Two stages of a wheel drive's gearbox use the same intermediate shaft, one of them turned end for end, so 60 are needed a year. It runs in two 15 x 32 x 9 ball bearings whose facing sides are 40 mm apart. From the first bearing's face, a 54-tooth gear of module 1.5, on an axis 54 mm away, is driven between 2 and 18 mm. A separate gear, 17 mm in bore and 16 mm long, sits between 22 and 38 mm and drives the shaft through a 5 x 5 x 14 key; a loose 2 mm ring fills the rest. With the brake holding, the shaft carries 25 Nm. It runs in grease at up to 900 rpm.

A centre distance of 54 mm and a 54-tooth mate leave 18 teeth for the pinion. That is just above the 17 where a 20 degree tooth is undercut. I cut the teeth on the shaft itself, since a separate pinion with a 23 mm root would have little wall left over a key.

Tooth force is 25 / 0.0135 = 1,850 N, about 250 MPa at the root over 16 mm, so the material is 16MnCr5, hobbed and case-hardened. The teeth are 18 mm long, 1 mm more than the mate at each end, to allow for its position.

Behind them the shaft is 20 mm, and its end at 22 mm is the gear's shoulder. The diameter then falls to 17 and 15 mm, so gear, ring and bearing go on from one end. At 17 mm the torsion is 26 MPa, before the keyway's notch. Journals and gear seat are ground in one holding.

The model, in CadQuery:

```python
"""Pinion shaft. Serves both middle stages, turned end for end."""

from math import acos, cos, degrees, pi, radians, sin, tan
import cadquery as cq

MODULE = 1.5
PINION_TEETH = 18
BACKLASH = 0.1
CASE_FLOOR = 50
CASE_JOINT = 89.6
GASKET_T = 0.5
COVER_Z = CASE_JOINT + 0.8 * GASKET_T  # the gasket is squeezed by a fifth
GEAR_W = 16
GEAR_GAP = 2
B6002 = (15, 32, 9)
K5 = 0.0052
PINION_SEAT = 17
GEAR_KEY = (5, 14)
KEY_DEPTH = {3: 1.8, 5: 3, 6: 3.5}
GEAR_KEY_Z = 30


def polar(radius, angle):
    return (radius * cos(radians(angle)), radius * sin(radians(angle)))


SPAN = COVER_Z - CASE_FLOOR
PINION_FACE = (GEAR_GAP - 1, GEAR_GAP + GEAR_W + 1)
PINION_SHAFT_SECTION = [(0, -B6002[2]), (B6002[0] / 2 + K5, -B6002[2], 0.5), (B6002[0] / 2 + K5, 0), (10, 0), (10, SPAN - GEAR_GAP - GEAR_W), (PINION_SEAT / 2, SPAN - GEAR_GAP - GEAR_W), (PINION_SEAT / 2, SPAN - GEAR_GAP, 0.3),
                        (B6002[0] / 2 + K5, SPAN - GEAR_GAP), (B6002[0] / 2 + K5, SPAN + B6002[2], 0.5), (0, SPAN + B6002[2])]


def chamfered(section):
    """The corners of a half section, its chamfers worked in."""
    points = []
    for k, (r, z, *size) in enumerate(section):
        corner = cq.Vector(r, z)
        ends = [cq.Vector(*section[j % len(section)][:2]) for j in (k - 1, k + 1)]
        points += [(corner + (end - corner).normalized() * size[0]).toTuple()[:2] for end in ends] if size else [(r, z)]
    return points


def involute(module, teeth, z):
    """A spur gear's outline at height z, 20 degrees, with a tooth on +x."""
    pitch = module * teeth / 2
    base, tip, root = pitch * cos(radians(20)), pitch + module, pitch - 1.25 * module
    roll = lambda r: tan(acos(base / r)) - acos(base / r)
    half = lambda r: degrees(pi / 2 / teeth - BACKLASH / 2 / pitch + roll(pitch) - roll(max(r, base)))
    radii = [root, (root + tip) / 2, tip] if root > base else [base, pitch + module / 6, tip]
    outline = cq.Workplane("XY", origin=(0, 0, z))
    for k in range(teeth):
        at = 360 * k / teeth
        rise, fall = ([polar(r, at + s * half(r)) for r in radii] for s in (-1, 1))
        foot, heel = polar(root, at - half(root)), polar(root, at + half(root))
        outline = outline.lineTo(*foot) if k else outline.moveTo(*foot)
        if root < base:
            outline = outline.lineTo(*rise[0])
        outline = outline.threePointArc(rise[1], rise[2]).lineTo(*fall[2]).threePointArc(fall[1], fall[0])
        if root < base:
            outline = outline.lineTo(*heel)
    return outline.close()


def key_seat(key, shaft_d, z):
    """Cutter for a parallel key's seat on the +x side of a shaft."""
    return (
        cq.Workplane("YZ", origin=(shaft_d / 2 - KEY_DEPTH[key[0]], 0, z))
        .slot2D(key[1], key[0], 90)
        .extrude(key[0])
    )


shaft = cq.Workplane("XZ").polyline(chamfered(PINION_SHAFT_SECTION)).close().revolve(360, (0, 0), (0, 1))
pinion = involute(MODULE, PINION_TEETH, PINION_FACE[0]).extrude(PINION_FACE[1] - PINION_FACE[0])

result = shaft.union(pinion).cut(key_seat(GEAR_KEY, PINION_SEAT, GEAR_KEY_Z))
```
